Design the pivot of a toy pincer's jaw. It turns in a palm, with a small gear on one side and the jaw on the other. The gear drives a second jaw, so gear and jaw must turn together. A child sets the jaws by hand, and they must stay there.

Datum is the palm's middle plane. The palm is 9.8 mm thick, with a 6.0 mm round hole recessed 7.2 mm across and 0.8 mm deep at both faces. The gear fills +5.1 to +14.9 mm and the jaw −5.1 to −14.9 mm. Both have cross-shaped holes, 5.9 mm over the tips and 2.36 mm across the arms, with crush ribs that grip a cross of 5.8 and 2.3 mm. Keep within ±15 mm.

The torque is only the other jaw's friction. Each robot has four: 80,000 a year.

The pin must be stiff in twist yet press softly on its hole, so I split the middle into parts that each do one job. Two slots, 1 mm wide and 14 mm long, leave a 2 mm web between two thin leaves. The web carries the torque from jaw to gear. The leaves carry pads that stand 0.12 mm beyond the hole's wall; the bore bends them in, and their pressure holds the jaw where it is set.

The middle is 5.9 mm round, a running fit in 6.0 mm, and slightly tapered at both ends so that it enters easily. Outside it the pin is a cross of 5.8 mm with 2.3 mm arms, 29.8 mm long overall, with chamfered ends.

Acetal suits leaves that stay bent, since it is springy and slides on the palm; how much it relaxes over months has to be tested. It is injection moulded in one piece.

CAD program (CadQuery, mm):

```python
"""Jaw pin. Cross ends for gear and jaw. A web carries the torque; the two leaves beside it press on the palm's hole, and keep the jaw where it is set."""

import cadquery as cq

PITCH = 10
BEAM = 9.8
HALF = BEAM / 2
HOLE = 6
PIN_D = 5.9
PRELOAD = 0.12
JAW_WEB, JAW_SLOT, JAW_LEAF, JAW_PAD_AT = 2, 1, 14, -3.2
AXLE_D = 5.8
AXLE_ARM = 2.3


def beads(rise, depth, start, crest, land, end, arc=180):
    """Two beads of the hole's own size, moved apart along X: bent in by the rise, a leaf passes the hole."""
    bead = (
        cq.Workplane("XZ")
        .polyline([(0, start), (HOLE / 2 - depth, start), (HOLE / 2, crest), (HOLE / 2, crest + land), (HOLE / 2 - depth, end), (0, end)])
        .close()
        .revolve(arc, (0, 0, 0), (0, 1, 0))
        .rotate((0, 0, 0), (0, 0, 1), -arc / 2)
        .translate((rise, 0, 0))
    )
    return [bead.rotate((0, 0, 0), (0, 0, 1), turn) for turn in (0, 180)]


def shaft(start, end):
    """A cross shaft along Z, with a lead-in at each end."""
    base = cq.Workplane("XY", origin=(0, 0, start))
    cross = (
        base.box(2 * AXLE_D, AXLE_ARM, end - start, centered=(True, True, False))
        .union(base.box(AXLE_ARM, 2 * AXLE_D, end - start, centered=(True, True, False)))
    )
    return base.circle(AXLE_D / 2).extrude(end - start).edges("%CIRCLE").chamfer(0.5).intersect(cross)


pads = beads(PRELOAD, 0.3, JAW_PAD_AT - 1.2, JAW_PAD_AT - 0.3, 0.6, JAW_PAD_AT + 1.2, arc=120)
barrel = (
    cq.Workplane("XZ")
    .polyline([(0, -HALF), (PIN_D / 2 - 0.2, -HALF), (PIN_D / 2, 0.4 - HALF), (PIN_D / 2, HALF - 0.4), (PIN_D / 2 - 0.2, HALF), (0, HALF)])
    .close()
    .revolve(360, (0, 0, 0), (0, 1, 0))
)
slots = (
    cq.Workplane("XZ")
    .rarray(JAW_WEB + JAW_SLOT, 1, 2, 1)
    .slot2D(JAW_LEAF, JAW_SLOT, 90)
    .extrude(HOLE, both=True)
)
pin = shaft(0.1 - 1.5 * PITCH, 1.5 * PITCH - 0.1).union(barrel)
for pad in pads:
    pin = pin.union(pad)

result = pin.cut(slots)
```
